The arm of a crop-spraying drone holds a motor at its tip and carries the motor's leads inside.

Requirements, with distances along the arm from the bottom of its socket:

- The socket has a 40.2 mm bore, 50 mm deep, with a 3.3 mm hole through its top at 45 mm.
- The tip lies at 604 mm, where a motor clamp grips a 40 mm round seat.
- Inside, there must be room for a coil of leads 30 mm across and a plug of 21 x 10.4 mm.
- The rotor lifts the tip with up to 250 N; keep a factor of two against yielding.
- Mass at most 350 g.
- Fertiliser and pesticide mist, with rinsing.
- 1,600 a year.

A plain round tube suits both the clamp and the socket, so it is sawn from 40 mm 6061-T6 stock. The wall is settled by stress and mass. The worst exposed section is at the socket's mouth, 554 mm from the tip: 250 x 554 / 1,683 mm³ = 82 MPa with a 1.5 mm wall, a factor of 2.9 on 240 MPa. A 1 mm wall would reach 119 MPa and only just keep the factor of two. A 2 mm wall would weigh 389 g, over the limit; this one weighs 296 g and leaves a 37 mm bore for the leads.

The 0.2 mm difference in the socket leaves room for glue. One 3.3 mm hole, 45 mm from the inner end, takes a securing rivet. It pierces only the top wall, which lift puts in compression. Both ends have 0.4 mm chamfers, inside and out, so that they don't cut the leads. The tube is anodised.

The part in OpenSCAD (millimetres):

```openscad
// Arm tube, along X; the bottom of its socket lies at x = 36, not at the origin.

$fn = 96;

ARM_LENGTH = 640;
TUBE_D = 40;
TUBE_WALL = 1.5;
TUBE_START = 36;
TUBE_CHAMFER = 0.4;
ARM_RIVET_AT = 81;
RIVET_HOLE = 3.3;

eps = 0.01;

// Half section of the tube: radius along x, length along y, all four rims chamfered
module wall_profile(length) {
    ro = TUBE_D / 2;
    ri = ro - TUBE_WALL;
    c = TUBE_CHAMFER;
    polygon([
        [ri + c, 0], [ro - c, 0], [ro, c], [ro, length - c],
        [ro - c, length], [ri + c, length], [ri, length - c], [ri, c]
    ]);
}

module tube() {
    difference() {
        translate([TUBE_START, 0, 0])
            rotate([0, 90, 0])
                rotate_extrude()
                    wall_profile(ARM_LENGTH - TUBE_START);

        // in the top wall only, which thrust puts in compression
        translate([ARM_RIVET_AT, 0, TUBE_D / 2 - 3 * TUBE_WALL])
            cylinder(d = RIVET_HOLE, h = 3 * TUBE_WALL + eps);
    }
}

tube();
```
